We need the duct round a drone's port forward-drive propeller, with the bracket that holds it to the upper shell. Datum: the duct's axis at its outlet, in millimetres.
- Propeller: 62.4 across, 22 ahead of the outlet.
- Motor carrier: three round strut ends, 5.6 across, at radius 34.4 and 35.5 ahead, 120° apart; the first points inboard, 60° below level. It enters from the inlet. A 2.2 mm countersunk screw holds each end. A 4 mm lead leaves 12° above that strut, 37.5 ahead.
- Tail cone: three pads at radius 28.3, 6 ahead, midway between struts, for 2.2 mm tapping screws.
- Shell bosses: 6 across, for 2.9 mm tapping screws; 52.5 and 39.5 inboard, 25.5 and 13.5 ahead, ending about 26 below the axis.
- Bracket room: 26.4 wide, centred 19.5 ahead; top 20.3 below the axis at the inner bosses, 16.3 at 41.5 inboard; underside above 29.5.
- The shell's recess is 75.6 across.

Expect 20 N of thrust and a 100 N vertical knock on the outboard side. Fresh and sea water. Build 4,000 a year.

The knock decides the bracket. It acts 37.5 mm outboard of the axis, and the bracket's heel lies 37.5 mm inboard, so the moment is 7,500 N mm. A flat plate 3.4 mm thick in this width would pass 150 MPa. Two cheeks turn it into a channel with a section modulus of 259 mm³, and the stress falls to 29 MPa. The cheeks slope down toward the hull to stay under the shell's ribs. Four screws in two rows hold the channel, and a 1 mm radius eases its plate into the barrel. The cheeks still meet the barrel in sharp corners, where a knock from above pulls on them; they need a 0.5 mm radius there before the tool is cut.

PC-ABS is moulded along the duct's axis, with a slide for the bracket. The strut pockets and the lead's slot therefore run out to the inlet, which is also how the carrier enters. The bore is about 65.6 mm at the propeller, 1.6 mm clear of the tips, and narrows to 62.8 mm at the throat. Three lugs inside take the tail cone. The seven screw holes are drilled afterwards in a jig, since they lie across the draw.

The part in build123d (millimetres):

```python
"""Port duct. Its origin is the duct's axis at the outlet; z runs along the flow, astern, and x along the lower inboard strut.

The bracket is drawn in the drone's frame and then brought over: x to port from the centre plane, y astern, z up from the shells' parting. MIDDLE_AT is the duct's origin in that frame.
"""

from math import comb, cos, radians, sin, tan
from build123d import *

DRAFT = 1
LUG_PILOT = 1.85
SMALL_CLEAR = 2.4
TONGUE_T = 4.5  # the plate of other ducts; here it only sets how deep the screw holes are cut
REAR_TONGUE = dict(top=-8.9, root=14.5, root_x=64, screws=[(30, 146), (30, 160)], fork=39, edge=6.7)  # another duct's bracket, not built here
CHEEK_Y, CHEEK_X, CHEEK_TOP = (10.1, 13.5), (29.5, 40, 76), -0.2  # that bracket's cheeks, not built here
MIDDLE_TONGUE = dict(top=3.6, t=3.4, root=12.9, root_x=86, screws=[(x, y) for x in (59, 72) for y in (38.5, 50.5)])  # a channel, on two rows of screws, for a knock of 100 N from above or below
MIDDLE_Y, MIDDLE_CHEEK, MIDDLE_CHEEK_T, MIDDLE_HEEL, ROOT_R = 44.5, 14, 3.4, 74, 1  # its cheeks rise to that height at the heel, under the shell's crest
TONGUE_END = 4.5
MIDDLE_STRUT = 60
MIDDLE_AT = (111.5, 64, 29.5)
DUCT_L = 40
DUCT_R = 37.5
DUCT_BELLY = -29
DUCT_ARC = 118
OUTLET_R, THROAT_R, THROAT_Z, BORE_MID, INLET_R = 31.7, 31.4, -6, (32.8, -20), 33.7
STRUTS = 3
STRUT_SCREW_Z = -35.5
STRUT_TIP = 34.4
STRUT_TIP_D = 5.6
HEAD_TOP = 36.8
HEAD_D = 4
TAIL_SCREW_R = 28.3
TAIL_LUG_L = 8
LEAD_D = 4
LEAD_ANGLE = 12
LEAD_Z = -37.5
SIDES = (1, -1)
SLOPE = tan(radians(DRAFT))
THIRDS = [360 / STRUTS * k for k in range(STRUTS)]


def middle(s):
    """Its x points along the lower inboard strut."""
    return Plane((s * MIDDLE_AT[0], *MIDDLE_AT[1:]), x_dir=(-s * cos(radians(MIDDLE_STRUT)), 0, -sin(radians(MIDDLE_STRUT))), z_dir=(0, 1, 0)).location


def bezier(poles, t):
    n = len(poles) - 1
    return [sum(comb(n, i) * t**i * (1 - t) ** (n - i) * p[k] for i, p in enumerate(poles)) for k in range(len(poles[0]))]


def turned(*corners):
    """A solid of revolution about z from (radius, z) corners."""
    with BuildPart() as part:
        with BuildSketch(Plane.XZ):
            with BuildLine():
                Polyline(*corners, close=True)
            make_face()
        revolve(axis=Axis.Z)
    return part.part


def peg(d, z0, z1, x=0, y=0, draft=0):
    """An upright round feature, d across at z0, that widens toward z1 by the draft."""
    plane, h = Plane((x, y, z0), z_dir=(0, 0, z1 - z0)), abs(z1 - z0)
    return Solid.make_cone(d / 2, d / 2 + h * tan(radians(draft)), h, plane) if draft else Solid.make_cylinder(d / 2, h, plane)


def pilot(d, mouth, end, x=0, y=0):
    """A cored hole for a tapping screw, d across at its middle."""
    return peg(d - abs(end - mouth) * tan(radians(0.6)), end, mouth, x, y, 0.6)


def block(xs, ys, zs):
    return Solid.make_box(*(abs(b - a) for a, b in (xs, ys, zs)), Plane((min(xs), min(ys), min(zs))))


def rib(xs, ys, z0, z1, draft=0.6):
    """An upright wall of that plan at z0, that thickens toward z1 by the draft."""
    g = abs(z1 - z0) * tan(radians(draft))
    plans = [[(min(xs) - e, min(ys) - e, z), (max(xs) + e, min(ys) - e, z), (max(xs) + e, max(ys) + e, z), (min(xs) - e, max(ys) + e, z)] for e, z in ((0, z0), (g, z1))]
    return Solid.make_loft([Wire.make_polygon(p) for p in plans], ruled=True)


def barrel_curve(gap, low, high):
    """Bezier poles of the ducts' outside, a parabola."""
    a, b = low - DUCT_BELLY, high - DUCT_BELLY
    return [(DUCT_R + gap - fall / (2 * DUCT_ARC), z) for fall, z in ((a * a, low), (a * b, (low + high) / 2), (b * b, high))]


def barrel(gap, low, high):
    """The room that a duct takes."""
    rings = [bezier(barrel_curve(gap, low, high), k / 4) for k in range(5)]
    return Solid.make_loft([Wire.make_circle(r, Plane((0, 0, z), x_dir=(-1, 0, 0))) for r, z in rings])


def tongue_face(x, up):
    """The height of a middle duct's tongue above (1) or below (-1); it has draft from the shells' rim inward."""
    return MIDDLE_TONGUE["top"] - MIDDLE_TONGUE["t"] / 2 + up * (MIDDLE_TONGUE["t"] / 2 - (MIDDLE_TONGUE["root_x"] - x) * tan(radians(0.6)))


RADIAL = [Rot(0, 0, a) * Pos(0, 0, STRUT_SCREW_Z) * Rot(0, 90, 0) for a in THIRDS]  # z points out along each strut
TAIL_PADS = [Rot(0, 0, a + 60) * Pos(TAIL_SCREW_R, 0, THROAT_Z) for a in THIRDS]


def radial_hole():
    """Countersunk at 90 degrees."""
    seat = HEAD_TOP - (HEAD_D - SMALL_CLEAR) / 2
    return turned((0, STRUT_TIP), (SMALL_CLEAR / 2, STRUT_TIP), (SMALL_CLEAR / 2, seat), (SMALL_CLEAR / 2 + DUCT_R - seat, DUCT_R), (0, DUCT_R))


def duct_ring():
    """The barrel, with its pockets for the struts, its lugs for the tail cone and the slot for the lead beside the first strut."""
    with BuildPart() as ring:
        with BuildSketch(Plane.XZ) as profile:
            with BuildLine():
                outside = Bezier(barrel_curve(0, -DUCT_L, 0))
                Polyline(outside @ 1, (OUTLET_R, 0), (THROAT_R, THROAT_Z))
                bore = Spline((THROAT_R, THROAT_Z), BORE_MID, (INLET_R, -DUCT_L))
                Line(bore @ 1, outside @ 0)
            make_face()
            fillet(profile.vertices().group_by(Axis.Y)[-1], 1)
            fillet(profile.vertices().group_by(Axis.Y)[0], 1.4)
        revolve(axis=Axis.Z)
        add([pad * peg(4.6, 0, -TAIL_LUG_L, draft=-DRAFT) for pad in TAIL_PADS])
        add([pad * rib((1, 5), (-1.4, 1.4), 0, -TAIL_LUG_L, -DRAFT) for pad in TAIL_PADS])
        add([pad * pilot(LUG_PILOT, -TAIL_LUG_L, 0) for pad in TAIL_PADS], mode=Mode.SUBTRACT)
        slots = [(a, STRUT_TIP_D + 0.2, STRUT_SCREW_Z, STRUT_TIP) for a in THIRDS] + [(LEAD_ANGLE, LEAD_D + 0.4, LEAD_Z, DUCT_R + 2)]
        for angle, width, z, radius in slots:
            way = Vector(cos(radians(angle)), sin(radians(angle)))
            with BuildSketch(Plane(way * radius + (0, 0, z - 5), x_dir=(0, 0, 1), z_dir=-way)):
                with BuildLine():
                    top = CenterArc((5, 0), width / 2, -89, 178)
                    Polyline(top @ 1, (-5, width / 2 + 10 * SLOPE), (-5, -width / 2 - 10 * SLOPE), top @ 0)
                make_face()
            extrude(amount=radius - THROAT_R, mode=Mode.SUBTRACT)
    return ring.part


def tongue_holes(tongue, place, s=1, reach=20):
    return [place.inverse() * peg(3.2, tongue["top"] + 1, tongue["top"] - reach, s * x, y) for x, y in tongue["screws"]]


def tongue_plate(tongue, place, s=1):
    """The level plate that other ducts are screwed on by, in the duct's own frame; not built here."""
    (x, y0), (_, y1) = tongue["screws"]
    y, w, root, edge = (y0 + y1) / 2, tongue["root"], tongue["root_x"], tongue["edge"]
    with BuildPart() as plate:
        with BuildSketch(Plane.XY.offset(tongue["top"])) as plan:
            with BuildLine():
                Polyline((s * root, y - w), (s * (x - TONGUE_END), y0 - edge), (s * (x - TONGUE_END), y1 + edge), (s * root, y + w), close=True)
            make_face()
            fillet([v for v in plan.vertices() if abs(v.X) < x], 4)
            if "fork" in tongue:
                with BuildLine():
                    end = CenterArc((tongue["fork"] - 2.3, y), 2.3, -88, 176)
                    Polyline(end @ 1, (x - 10, y + 2.9), (x - 10, y - 2.9), end @ 0)
                make_face(mode=Mode.SUBTRACT)
        extrude(amount=TONGUE_T, dir=(0, 0, -1))
        if tongue is REAR_TONGUE:
            toe, heel, end = CHEEK_X
            with BuildSketch(Plane.XZ.offset(-y), mode=Mode.PRIVATE) as side:
                Polygon((toe, tongue["top"]), (end, tongue["top"]), (end, CHEEK_TOP), (heel, CHEEK_TOP), align=None)
            outline = extrude(side.sketch, w, both=True, mode=Mode.PRIVATE)
            add([rib((toe, end), [y + j * v for v in CHEEK_Y], tongue["top"], CHEEK_TOP, -DRAFT) & outline for j in SIDES])
        add(place * barrel(-1.5, -80, 20), mode=Mode.SUBTRACT)
    return place.inverse() * plate.part


def middle_root(s):
    """A middle duct's tongue with its two cheeks; all its faces have draft toward the hull."""
    toe, end, root = MIDDLE_TONGUE["screws"][0][0] - TONGUE_END, MIDDLE_AT[0], MIDDLE_TONGUE["root_x"]
    with BuildPart() as channel:
        for x in (toe, end):
            lean, low, high = (root - x) * tan(radians(0.6)), tongue_face(x, -1), tongue_face(x, 1)
            out, inside, top = MIDDLE_TONGUE["root"] - 0.1 - lean, MIDDLE_TONGUE["root"] - 0.1 - MIDDLE_CHEEK_T + lean, MIDDLE_CHEEK - lean
            with BuildSketch(Plane.YZ.offset(x).shift_origin((x, MIDDLE_Y, 0))):
                Polygon((-out, low), (out, low), (out, top), (inside, top), (inside, high), (-inside, high), (-inside, top), (-out, top), align=None)
        loft(ruled=True)
        with BuildSketch(Plane.XZ):
            Polygon((toe, MIDDLE_TONGUE["top"] + 3), (MIDDLE_HEEL, MIDDLE_CHEEK), (toe, MIDDLE_CHEEK), align=None)
        extrude(amount=-70, mode=Mode.SUBTRACT)
        add(middle(1) * barrel(-1.5, -80, 20), mode=Mode.SUBTRACT)
    return middle(s).inverse() * (channel.part if s > 0 else channel.part.mirror(Plane.YZ))


def rounded_root(s):
    """The barrel with that root, and a radius where the tongue runs into it, above and below."""
    ring, place = duct_ring(), middle(s)
    root = middle_root(s)
    whole = ring + root
    seams = [e for e in new_edges(ring, root, combined=whole) if abs((place * Pos(e @ 0)).position.Y - (place * Pos(e @ 1)).position.Y) > 2 * MIDDLE_CHEEK_T]
    return whole.fillet(ROOT_R, seams)


def duct_moulding(tongue, place, s=1):
    if tongue is MIDDLE_TONGUE:
        return rounded_root(s)
    moulding = duct_ring() + tongue_plate(tongue, place, s)
    if tongue is REAR_TONGUE:  # the barrel's draft runs the other way under this one
        w = tongue["root"] - 0.2
        moulding += (peg(2 * DUCT_R - 0.1, DUCT_BELLY, DUCT_BELLY + 8.5, draft=0.7) - peg(2 * DUCT_R - 4, -DUCT_L, 0)) & block((0, DUCT_R + 1), (-w, w), (-DUCT_L, 0))
    return moulding


tongue = MIDDLE_TONGUE
place = middle(1)
s = 1

with BuildPart() as part:
    add(duct_moulding(tongue, place, s))
    add([arm * radial_hole() for arm in RADIAL], mode=Mode.SUBTRACT)
    add(tongue_holes(tongue, place, s, TONGUE_T + 1), mode=Mode.SUBTRACT)

result = part.part
```
